When fitters lower a wind turbine's mast, a hydraulic ram works on two lugs on the mast's lowest tube. That tube is 508 mm outside with only an 8 mm wall. This part goes between lugs and tube, so that the load doesn't dent the wall.

The lugs are upright plates, 20 mm thick and 360 mm high, 30 mm apart and centred on the pad. The ram's eye is at their mid height, 470 mm from the tube's axis.

- To start the upright mast against a 10 m/s wind, the ram pulls with 81 kN, nearly all of it down along the tube.
- Halfway down, the ram pushes with 166 kN: 151 kN along the tube and 69 kN into it.
- With the mast flat, it pushes with about 150 kN: 105 kN along and 108 kN into it.

The tube is free for 110° either side of the lugs, and for half a metre above and below the eye. It stands outdoors for 20 years. One per mast, 300 a year.

The push along the tube acts about 0.2 m outside the pad's face, so it also tips the lugs with 151 x 0.2 = 30 kN m. One end of the lugs digs in and the other pulls away. The pad has to spread both. The pull at the start tips the lugs the other way, with 81 x 0.2 = 16 kN m, so the two ends then change places.

It is a 15 mm S355 plate, laser cut and rolled to a 254.1 mm inside radius to lie on the tube. Where the lugs dig in, 15 mm of pad then backs the 8 mm wall, though the two bend as separate plates and not as one of 23 mm. Where the lugs pull away, the pad bends alone and hands the pull to the tube through the weld round its edge; at 15 mm it is (15 / 8)² = 3.5 times as strong in bending as the wall. It is 480 mm high, 60 mm beyond the lugs at each end, and wraps 120°. That carries the load from a 70 mm wide pair of lugs into 530 mm of wall. The corners have a 40 mm radius, so the weld runs round them without a hard point.

The pad is welded all round and galvanised with the tube. A closed lap could burst in the zinc bath, so a 16 mm hole vents it, 30 mm from one end and clear of the lugs. Zinc doesn't run into so thin a gap, so the steel in the lap stays bare. Left open, the hole would let rain in to rust it for 20 years, so after galvanising, once the lap is dry, it is filled flush with polyurethane sealant. The sealant may not last as long as the mast: the fitters check it each time they lower the mast, and renew it if it has cracked or come loose.

The part in build123d (millimetres):

```python
"""Ram pad. Spreads the ram's push over the lower tube's wall."""

from build123d import *

FOOT_D = 508
RAM_PAD = (15, 480, 120)
PAD_CORNER = 40
PAD_VENT_D = 16
PAD_VENT_UP = 30
FRAME_WINDOW_H, FRAME_WINDOW_ARC = 510, 49  # with HATCH_R, the window of a like plate round a hatch; the ram pad has none
WELD_PLAY = 0.2
SHEET_BREAK = 0.2
HATCH_R = 50
PAD_R = (FOOT_D + WELD_PLAY) / 2
TO_X = Plane.YZ.location


def outline(points):
    """A closed outline of straight lines in the XY plane."""
    with BuildSketch() as sketch:
        with BuildLine():
            Polyline(*points, close=True)
        make_face()
    return sketch.sketch


def half_section(points):
    """Half the section of a round piece, as (radius, z)."""
    return Plane.XZ * outline(points)


def cut_edges(sheet, thickness):
    """The edges where the two sides of a folded or rolled sheet meet its cut faces."""
    across = set(sheet.edges().filter_by(lambda edge: abs(edge.length - thickness) < 0.05 * thickness))
    return sheet.faces().filter_by(lambda face: not across.isdisjoint(face.edges())).edges().filter_by(lambda edge: edge not in across)


def curved_panel(radius, thickness, height, arc, corner=0):
    """A panel rolled about z, with its middle toward -x."""
    side = half_section([(radius, -height / 2), (radius + thickness, -height / 2), (radius + thickness, height / 2), (radius, height / 2)])
    with BuildPart() as part:
        revolve(Rot(0, 0, 180 - arc / 2) * side, Axis.Z, arc)
        if corner:
            fillet(part.edges().sort_by(SortBy.LENGTH)[:4], corner)
    return part.part


def doubler(thickness, height, arc, window=False):
    with BuildPart() as part:
        add(curved_panel(PAD_R, thickness, height, arc, PAD_CORNER))
        if window:
            add(curved_panel(PAD_R - 5, thickness + 10, FRAME_WINDOW_H, FRAME_WINDOW_ARC, HATCH_R), mode=Mode.SUBTRACT)
        chamfer(cut_edges(part.part, thickness), SHEET_BREAK)
        with Locations(Pos(0, 0, PAD_VENT_UP - height / 2) * TO_X):
            Hole(PAD_VENT_D / 2)  # vents the lap in the zinc bath, and is then filled with sealant
    return part.part


result = doubler(*RAM_PAD)
```
